A robot's front has a touch-sensitive rubber edge, and this part backs it. Two posts with M8 threads hold it, 176 mm either side of the middle; their ends form the plane x = 0, with x forward.

The edge's carrier, a C rail 25 mm high, is bought mitred to a given line: straight at x = 20 mm out to 186 mm each side, then swept back by 22° for another 46 mm. It is fixed by M4 screws at 90 and 155 mm each side, and its cable leaves rearward at 135 mm on the left. Behind it, body covers lie on x = 0 and begin to fall back 190 mm out: by 7.8 mm at 215 mm, and by 24.8 mm at 241 mm. A contact may push with 1 kN anywhere along the line. It works outdoors; 120 are needed a year.

The bent line lies in one plane, so the whole bar can be laser-cut in plan from 19.05 mm 6061-T6 plate, ends included. Nothing is bent or welded. It is then drilled from the front and powder coated.

The bar is 20 mm deep. With 1 kN midway between the posts it bends under 88 N m, or 69 MPa; at 10 mm deep this would be 277 MPa, and the bar would yield. The weakest section is at the posts' screws, whose heads sink into 14 mm counterbores so that the carrier lies flat. There, 1 kN at the tip, 53 mm further out, gives about 130 MPa.

The ends taper to 10 mm and follow the covers back. Four blind M4 threads take the carrier, and an 8 mm hole passes the cable.

CAD program (CadQuery, mm):

```python
"""Bumper bar. Its back lies on x = 0."""

import math
import cadquery as cq

CREASE_Y = 190
NOSE_POST_Y = 176
BAR_DEPTH, BAR_H, BUMPER_BEND_Y, BUMPER_WING, BUMPER_SWEEP = 20, 19.05, 186, 46, 22
CARRIER_SCREWS = (-155, -90, 90, 155)
BUMPER_LEAD_Y = 135
BUMPER_LEAD_HOLE = 8
BUMPER_COUNTERBORE = (14, 8.5)


def drilled(d, depth, core, drill_depth):
    """A blind hole, tapped or reamed to d, downward from z = 0."""
    return (
        cq.Workplane("XZ")
        .polyline([(0, 0), (d / 2, 0), (d / 2, -depth), (core / 2, -depth), (core / 2, -drill_depth), (0, -drill_depth - 0.18 * core)])
        .close()
        .revolve(360, (0, 0, 0), (0, 1, 0))
    )


def bumper_line():
    """The bar's front, from left to right."""
    sweep = math.radians(BUMPER_SWEEP)
    x, y = BAR_DEPTH - BUMPER_WING * math.sin(sweep), BUMPER_BEND_Y + BUMPER_WING * math.cos(sweep)
    return [(x, y), (BAR_DEPTH, BUMPER_BEND_Y), (BAR_DEPTH, -BUMPER_BEND_Y), (x, -y)]


def bar_blank():
    front = bumper_line()
    sweep = math.radians(BUMPER_SWEEP)
    heel_x = front[0][0] - BAR_DEPTH / 2 * math.cos(sweep)
    heel_y = front[0][1] - BAR_DEPTH / 2 * math.sin(sweep)
    return (
        cq.Workplane("XY", origin=(0, 0, -BAR_H / 2))
        .polyline([*front, (heel_x, -heel_y), (0, -CREASE_Y - 2), (0, CREASE_Y + 2), (heel_x, heel_y)])
        .close()
        .extrude(BAR_H)
        .edges("|Z")
        .edges("<X")
        .fillet(2)
    )


bar = (
    bar_blank()
    .copyWorkplane(cq.Workplane("YZ", origin=(BAR_DEPTH, 0, 0)))
    .pushPoints([(-NOSE_POST_Y, 0), (NOSE_POST_Y, 0)])
    .cboreHole(9, *BUMPER_COUNTERBORE)
    .pushPoints([(BUMPER_LEAD_Y, 0)])
    .hole(BUMPER_LEAD_HOLE)
)

screw_hole = drilled(4, 9, 3.3, 12).rotate((0, 0, 0), (0, 1, 0), 90)
for y in CARRIER_SCREWS:
    bar = bar.cut(screw_hole.translate((BAR_DEPTH, y, 0)))

result = bar
```
